Between a piston face (datum) and a flange 3.8 mm in front of it, a brittle ring magnet, 11 mm across and 3 mm thick, sits on a 7.9 mm hub and would rattle at every stroke. This part fills the remaining space on the flange side and presses the magnet lightly against the piston, whatever the tolerances; the flange is 11.8 mm across, and nothing may touch the 12 mm bore around it. It lives in pneumatic grease and air at up to 10 bar, from -20 to 70 °C, and 4,000 are wanted a year.

The space left is 0.8 mm, and the tolerances of magnet and hub eat into it or add to it. A metal shim would either rattle or load the magnet, so I use nitrile rubber, which also stands the grease.

At 1 mm thick it is squeezed by 0.2 mm, or 20%, enough to stay tight when the gap varies by a tenth. The hole is 8 mm, an easy push over the hub. The outside is 10.6 mm: squeezed rubber has to go somewhere, and even if it all bulges outward it reaches about 11.2 mm, still inside the flange.

A flat ring needs no mould. Hole and rim are cut from strip in one stroke, which also keeps them concentric.

The model, in CadQuery:

```python
"""Magnet washer, drawn unsqueezed. Takes up the play beside the magnet.
z = 0 lies on the magnet, 3 mm in front of the piston face; +z points to the flange"""

import cadquery as cq

MAGNET_BORE = 8
WASHER_D = 10.6
WASHER_T = 1

washer = (
    cq.Workplane("XY")
    .circle(WASHER_D / 2)
    .circle(MAGNET_BORE / 2)
    .extrude(WASHER_T)
)

result = washer
```
